- Fills the gap between a drone's body (ends y = 372) and left wing (starts y = 428), and holds the left fin. x forward, z up.
- Flush with 1.2 mm skins over this section: height D√(1−(1−t)⁴)(1−t²), t from nose to tail. At y = 372: x = 352 to −12, D = 31 up, 20 down. At 428: 322 to −13, 30 and 19.
- Crossing along y at z = 4: 20 mm square tube (x = 150), 12 mm connector (212), 8 mm pin (285).
- Inboard: an 8 mm metal plate with its own 20.3 mm tube hole and 8.3 mm pin hole takes the 1,100 N launch load. Outline (x, z): 97, −8; 134, 18; 212, 19; 296, 15; 296, −7; 227, −9; then below the wing.
- Aerial plug, 8 × 10 mm, at x = 85, z = 3; its lead enters the fin.
- Fin boom: through y = 402 at z = 0, leaning inward 22°. Measured up that lean, over its skins, it reaches from −21 to 57 mm at x = −15 and is 26 thick; −9 to 47 and 22 at 90; 18 to 31 and 5.5 at 215. Side load 36 N at x = −350.
- Salt spray. 20 a year.

Everything here crosses at odd angles: a leaning fin boom, a swept wing section and three straight passages. Milling would need many set-ups, and a mould can't pay at 20 a year, so it is one nylon powder print, sealed and painted.

It is 55.7 mm wide, 0.15 mm short at each side so that body and wing close on it. The fin's boom lies glued in a bed of its own shape. The side load makes about 36 N × 0.39 m = 14 N m there, or 140 N at each end of the bed's rear 100 mm. With the 36 N itself that is 158 N at the rear end and 122 N at the front, spread over broad glued faces. Over the tube's hole the bed's floor is 0.3 mm thick at most, and it runs out to nothing. The fin's own edge comes within 0.5 mm of that hole, so no sound wall fits between them. So a waxed bar, pushed in from the wing's side, must fill the tube's hole while the boom is glued.

The launch load must not go through nylon. The metal plate lies in a pocket 8.15 mm deep, and its hole must bear on the tube first. So the tube's hole here is 21 mm, 0.35 mm wider at each side than the plate's. At 20.4 mm it would be only 0.05 mm wider at each side, and a powder print scatters by some 0.3 mm. The hole of the 8 mm pin, which keeps the plate from turning, is 9 mm against the plate's 8.3 for the same reason. The plate has 0.2 mm of play all round in its pocket, so it must be glued in with a rim of metal showing all round inside both holes.

A window from x = 166 to 275 passes the connector and saves weight, with a smaller one near the nose. Its top lies at z = 13, which leaves at least 1.8 mm of nylon under the fin's bed. At z = 17 it would weigh 20 g less, but cut 2 mm into the bed and let glue run in to the connector. The aerial's plug has a stepped bore, 8.2 then 4 mm, that leads its cable into the fin.

CAD program (CadQuery, mm):

```python
"""Left boom root."""

import math
import cadquery as cq

LAUNCH_PINS = ((107, -34), (185, -56))  # on the aircraft
WING_WALL = 1.2
FIN_WALL = 1
BOND = 0.14  # glue line
LAND = 4  # glued width of a trailing edge
THRUST_Z = -53
BODY_Y = 372
ROOT_Y = 428
BODY_ROWS = [(0, 712, -276, THRUST_Z, 121, 3, 7, 98, 6, 26),
             (40, 684, -272, THRUST_Z, 116, 3, 7, 96, 6, 24),
             (80, 618, -246, THRUST_Z, 107, 3.3, 4, 85, 6, 14),
             (125, 545, -214, THRUST_Z, 105, 3.6, 2.6, 53, 5, 5),
             (180, 478, -170, -36, 78, 4, 2.1, 36, 4, 2.4),
             (260, 416, -100, -12, 47, 4, 2, 30, 4, 2),
             (300, 393, -62, 0, 35, 4, 2, 29, 4, 2),
             (340, 370, -24, 0, 33, 4, 2, 21, 4, 2),
             (400, 337, -1, 0, 30, 4, 2, 19, 4, 2)]
BODY_EASE = 40
WING_ROWS = [(400, 337, -1, 0, 30, 4, 2, 19, 4, 2),
             (1500, -254, -478, 0, 19, 4, 2, 12, 4, 2)]
FIN_Y, FIN_CANT = 402, 22  # where a fin cuts the wing plane; it leans inward
FIN_ROWS = [(-524, 290, 279, 2), (-449, 326, 165, 8), (-349, 244, -2, 12), (-248, 163, -38, 14), (-128, 66, -28, 14),
            (-15, 56, -17, 14), (90, 46, -6, 12), (135, 41, 21, 6), (215, 30, 22, 2)]
FIN_EASE = 14
JOINER_AT = (150, 4)
JOINER = 20
DOWEL_AT = (285, 4)
DOWEL_D = 8
PLUG_AT = (212, 4)
HARDPOINT_T = 8
COAX_AT, COAX_D, COAX_PLUG_L, COAX_WAY = (85, 3), 8, 10, 4  # a fin's aerial mates with the body as the boom slides on


def eased(rows, at, ease):
    """The values at a station, on straight lines between the rows whose corners are rounded over ease."""
    k = min(max(sum(row[0] <= at for row in rows), 1), len(rows) - 1)
    slopes = [[(q - p) / (b[0] - a[0]) for p, q in zip(a[1:], b[1:])] for a, b in zip(rows, rows[1:])]
    values = [v + s * (at - rows[k - 1][0]) for v, s in zip(rows[k - 1][1:], slopes[k - 1])]
    for row, before, after in zip(rows[1:], slopes, slopes[1:]):
        near = max(1 - abs(at - row[0]) / ease, 0)
        values = [v + (a - b) * ease * near**3 / 6 for v, b, a in zip(values, before, after)]
    return values


def stations(first, last, step):
    count = max(round(abs(last - first) / step), 1)
    return [first + (last - first) * k / count for k in range(count + 1)]


def body_line(y):
    return eased(BODY_ROWS, y, BODY_EASE)


def wing_line(y):
    return eased(WING_ROWS, y, 1)


def fin_line(y):
    """A fin lies in its own frame: x up the fin, y aft, z through it."""
    top, bottom, depth = eased(FIN_ROWS, -y, FIN_EASE)
    return top, bottom, 0, depth, 4, 2.5, depth, 4, 2.5


def height(line, side, x, y):
    """The inside of a skin over a point of the plan; side is 1 above the parting and -1 below."""
    nose, tail, parting, *halves = line(y)
    depth, blunt, full = halves[:3] if side > 0 else halves[3:]
    part = min(max((nose - x) / (nose - tail), 0), 1)
    return parting + side * (BOND / 2 + depth * math.sqrt(1 - (1 - part) ** blunt) * (1 - part**full))


def profile(line, side, y, lift, count=24):
    """Points from nose to tail at one station, lifted off the inside of the skin square to it."""

    def spot(u, at):
        nose, tail = line(at)[:2]
        x = nose + (tail - nose) * (1 - math.cos(0.86 * math.pi * u)) / (1 - math.cos(0.86 * math.pi))
        return cq.Vector(x, at, height(line, side, x, at))

    def outside(u):
        along = spot(min(u + 1e-3, 1), y) - spot(max(u - 1e-3, 0), y)
        normal = along.cross(spot(u, y + 1) - spot(u, y - 1)).normalized() * -side
        flat = cq.Vector(normal.x, 0, normal.z)
        return spot(u, y) + flat * (lift / flat.Length**2)

    base, first = spot(0, y).z, 0
    for k in range(2, 14):  # the trimmed lip at the nose is as high as the skin is thick
        first += 0.5**k * (side * (outside(first + 0.5**k).z - base) < lift)
    points = [outside(u) for u in stations(first, 1, (1 - first) / count)]
    points[0] = cq.Vector(points[0].x, y, base + side * lift)
    # the skin turns into the trailing edge's land
    rise = abs(points[-1].z - base) or lift
    end = spot(1, y).x
    points[-1] = cq.Vector(end - (end - points[-1].x) * lift / (lift + rise), y, base + side * lift)
    return points


def curve(points):
    return cq.Edge.makeSpline(points, parameters=list(range(len(points))))


def straights(*points):
    return [cq.Edge.makeLine(a, b) for a, b in zip(points, points[1:])]


def envelope(line, lift, span):
    """All that lies between the upper and the lower skin, out to lift beyond their inside."""
    sections = []
    for y in span:
        upper, lower = profile(line, 1, y, lift), profile(line, -1, y, lift)
        tail = line(y)[1] - LAND - lift * 0.7
        back = straights(upper[-1], cq.Vector(tail, y, upper[-1].z), cq.Vector(tail, y, lower[-1].z), lower[-1])
        sections.append(cq.Wire.assembleEdges([curve(upper), *back, curve(lower[::-1]), *straights(lower[0], upper[0])]))
    return cq.Solid.makeLoft(sections)


def root_line(y):
    return eased([(BODY_Y, *body_line(BODY_Y)), (ROOT_Y, *wing_line(ROOT_Y))], y, 1)


def fin_place():
    """The left fin's +z is its inner face."""
    lean = math.radians(FIN_CANT)
    return cq.Plane((0, FIN_Y, 0), (0, -math.sin(lean), math.cos(lean)), (0, -math.cos(lean), -math.sin(lean))).location


def hardpoint_plan(grow):
    (x0, z0), (x1, z1) = LAUNCH_PINS
    # the third number rounds that corner
    corners = [(x0 - 12, z0 - 9, 9), (x0 + 30, z0 - 9, 12), (x1 - 6, z1 - 11, 9), (x1 + 13, z1 - 7, 9), (x1 + 42, -9, 14),
               (DOWEL_AT[0] + 11, -7, 6), (DOWEL_AT[0] + 11, 15, 6), (PLUG_AT[0], 19, 100), (JOINER_AT[0] - 16, 18, 5), (x0 - 10, -8, 10)]
    plan = cq.Face.makeFromWires(cq.Wire.makePolygon([cq.Vector(x, z, 0) for x, z, _ in corners], close=True))
    for x, z, radius in corners:
        corner = min(plan.Vertices(), key=lambda v: math.hypot(v.X - x, v.Y - z))
        plan = plan.fillet2D(radius, [corner])
    return plan.outerWire().offset2D(grow)[0]


BOOM_ROOT_Y = (BODY_Y + 0.15, ROOT_Y - 0.15)


def make_boom_root():
    """Carries fin and hardpoint, and is pinned between body and wing by the joiner and the dowel."""
    first, last = BOOM_ROOT_Y
    inboard = cq.Plane.named("XZ", (0, BODY_Y, 0))
    through = BODY_Y - ROOT_Y

    def patch(x0, x1, z0, z1, radius):
        return (
            cq.Workplane(inboard)
            .center((x0 + x1) / 2, (z0 + z1) / 2)
            .rect(x1 - x0, z1 - z0)
            .extrude(through)
            .edges("|Y")
            .fillet(radius)
        )

    root = cq.Workplane(obj=envelope(root_line, WING_WALL, (first, last)))

    # the bed of the fin's boom
    fin = envelope(fin_line, FIN_WALL + 0.2, stations(-FIN_ROWS[-1][0] - 0.5, 30, 8))
    root = root.cut(cq.Workplane(obj=fin.moved(fin_place())))

    # this hole and the pin's stand back, so that the metal plate bears first
    root = root.cut(cq.Workplane(inboard).center(*JOINER_AT).rect(JOINER + 1, JOINER + 1).extrude(through))
    root = root.cut(cq.Workplane(inboard).center(*DOWEL_AT).circle(DOWEL_D / 2 + 0.5).extrude(through))
    root = root.cut(patch(JOINER_AT[0] + 16, DOWEL_AT[0] - 10, -11, 13, 6))  # stays below the bed of the fin's boom
    root = root.cut(patch(DOWEL_AT[0] + 9, DOWEL_AT[0] + 22, -5, 9, 4))

    plan = hardpoint_plan(0.2).moved(inboard.location)
    root = root.cut(cq.Workplane(inboard).add(plan).toPending().extrude(-HARDPOINT_T - 0.3))

    # the aerial's plug, and its lead's way into the fin
    for d, depth in ((COAX_D + 0.2, COAX_PLUG_L + BOND), (COAX_WAY, FIN_Y - 4 - first)):
        root = root.cut(cq.Workplane("XZ", origin=(COAX_AT[0], first, COAX_AT[1])).circle(d / 2).extrude(-depth))
    return root


result = make_boom_root()
```
